Behind an aircraft's camera pod, this piece joins the roll joint to the yoke arm that hangs from above; a dozen are needed yearly. Datum is the roll axis at the joint's turning face, y aft. The joint's 112 mm flange seats at y 16, with six M4 threads on a 101 mm circle, and its 90 mm nose reaches forward to y 10. The arm is 84 mm wide, its front face is at y 22, and it ends 68 mm above the axis. Two rubber buffers, 10 mm across, turn with the fork on a 51 mm radius, between y 0 and 6, and must stop it just beyond ±75 degrees. Light shells stand on M4 pillars at both sides and behind. The pod brings 156 N, centred up to 210 mm ahead of the datum, and 330 N of air, which pushes aft along the axis when the pod looks ahead and, as the yoke pans all round, from any other side too.

About the middle of the joint with the arm, weight and air add up: 156 × 0.232 + 330 × 0.084 = 64 N m. The plate therefore laps 32 mm up the arm's front face, 12 mm thick, with six M5 screws in two rows. If it pivots on the arm's lower edge, each upper screw sees about 0.8 kN. Bending is about 40 MPa across the lower row. That is with the pod looking ahead. Panned, the air also twists the joint about the vertical, by up to 330 × 0.232 = 77 N m. At the worst slant an upper corner screw sees 0.45 kN from the weight and 0.51 kN from the air, about 1 kN in all, which an M5 screw holds. Bending and twist together then come to about 46 MPa, far below the 240 MPa at which 6061-T6 yields.

Round the joint the plate is 26 mm thick, cut back to 12 mm above, where the arm stands behind it, and below. The flange drops into a 114 mm recess on a seat 6 mm thick, and countersunk screws from the front leave the face free for the fork.

A lug 6 mm wide stands 8 mm forward at the 51 mm radius. It meets a buffer when (3 + 5) / 51 leaves 9 degrees to the quarter turn, so at 81 degrees. Lug, seat and lap come from one block of 6061-T6, milled, so nothing between joint and arm can shift.

The part in FreeCAD (millimetres):

```python
"""Roll plate. The origin lies on the roll axis, 210 ahead of the joint's turning face: y here is 210 more than from the brief's datum."""

import math
import FreeCAD as App
import Part
from FreeCAD import Vector

NOSE_D = 90
NOSE_Z = 10
SEAT_Z = 16
FLANGE_D = 112
FLANGE_CIRCLE = 101
ARM_HALF = 42
ARM_Y0 = 232
ARM_END = 68
ROLL_Y, ROLL_PLATE_R, ROLL_PLATE_T, ROLL_PLATE_TOP = 210, 66, 26, 100
ROLL_STOP_R, ROLL_LUG = 51, (6, 8)          # the buffers meet the lug 6 degrees past the range: wide, high
FAIRING_PILLARS = [(ROLL_PLATE_R, 241, 0)]   # foot
COVER_PILLARS = [(52, ROLL_Y + NOSE_Z + ROLL_PLATE_T, 34), (44, ARM_Y0, -44)]
PITCH = {4: 0.7}
CLEARANCE = {4: 4.5, 5: 5.5}
FLAT = {4: (8.96, 2.48), 5: (11.2, 3.1)}   # across, high
X, Y = Vector(1, 0, 0), Vector(0, 1, 0)
STUD_LENGTH = 8


def circle(d, count, start=0):
    return [(d / 2 * math.cos(a), d / 2 * math.sin(a)) for a in (math.radians(start + 360 * k / count) for k in range(count))]


CARTRIDGE_SCREWS = [Vector(x, ROLL_Y + NOSE_Z, z) for x, z in circle(FLANGE_CIRCLE, 6)]
LAP_SCREWS = [Vector(x, ROLL_Y + NOSE_Z, z) for x in (-33, 0, 33) for z in (75, 93)]


def outline(points, y):
    """A polygon in x and z, at y. The third number at a corner is its radius."""
    spots, turns, edges = [Vector(p[0], y, p[1]) for p in points], [], []
    for k, p in enumerate(spots):
        size = points[k][2]
        a, b = (spots[k - 1] - p).normalize(), (spots[(k + 1) % len(spots)] - p).normalize()
        half = a.getAngle(b) / 2
        back = size / math.tan(half)
        turns.append((p + a * back, p + (a + b).normalize() * (size / math.sin(half) - size), p + b * back))
    for (start, middle, end), (onward, _, _) in zip(turns, turns[1:] + turns[:1]):
        edges.append(Part.Arc(start, middle, end).toShape())
        if (onward - end).Length > 1e-6:
            edges.append(Part.LineSegment(end, onward).toShape())
    return Part.Face(Part.Wire(edges))


def mirrored(points):
    return [(-p[0], *p[1:]) for p in points[::-1]]


def bore(spot, way, d, depth, lead=0):
    """A hole from the spot along the way, with a lead-in chamfer."""
    tools = [Part.makeCylinder(d / 2, depth, spot, way)]
    if lead:
        tools.append(Part.makeCone(d / 2 + lead, d / 2, lead, spot, way))
    return tools


def clearance(spots, d, grip):
    """Countersunk holes, going back from the front face."""
    across, high = FLAT[d]
    tools = []
    for spot in spots:
        tools += bore(spot - Y * 0.5, Y, CLEARANCE[d], grip + 1)
        tools.append(Part.makeCone(across / 2, d / 2, high, spot, Y))
    return tools


def tapped(spot, way, d, length):
    mouth = spot - way * 0.5
    deep = math.ceil(length + 1.5 * PITCH[d]) + 0.5
    return bore(mouth, way, d, deep) + bore(mouth, way, round(d - PITCH[d], 2), deep + 2 * PITCH[d])


face, r, (wide, high) = ROLL_Y + NOSE_Z, ROLL_PLATE_R, ROLL_LUG
half = [(r, -r, 57), (r, 40, 40), (ARM_HALF, 78, 30), (ARM_HALF, ROLL_PLATE_TOP, 6)]
part = outline(half + mirrored(half), face).extrude(Vector(0, ROLL_PLATE_T, 0))

# thinner at the top and the bottom
for z0, z1 in ((ARM_END - 0.5, ROLL_PLATE_TOP + 1), (-r - 1, -24)):
    part = part.cut(Part.makeBox(2 * r + 2, face + ROLL_PLATE_T + 1 - ARM_Y0, z1 - z0, Vector(-r - 1, ARM_Y0, z0)))

# stop lug
lug = Part.makeBox(wide, high, 9, Vector(-wide / 2, face - high, ROLL_STOP_R - 4))
lug = lug.makeFillet(1, [e for e in lug.Edges if e.BoundBox.YLength > high - 0.01])
part = part.fuse(lug).removeSplitter()

tools = bore(Vector(0, face + ROLL_PLATE_T, 0), Y * -1, FLANGE_D + 2, NOSE_Z + ROLL_PLATE_T - SEAT_Z)
tools += bore(Vector(0, ROLL_Y + SEAT_Z, 0), Y * -1, NOSE_D, SEAT_Z, 0.5)
tools += clearance(CARTRIDGE_SCREWS, 4, SEAT_Z - NOSE_Z)
tools += clearance(LAP_SCREWS, 5, ARM_Y0 - ROLL_Y - NOSE_Z)
for side in (1, -1):
    for x, y, z in FAIRING_PILLARS:
        tools += tapped(Vector(side * x, y, z), X * -side, 4, STUD_LENGTH)
    for x, y, z in COVER_PILLARS:
        tools += tapped(Vector(side * x, y, z), Y * -1, 4, STUD_LENGTH)
for tool in tools:
    part = part.cut(tool)

result = part.removeSplitter()
Part.show(result)
```
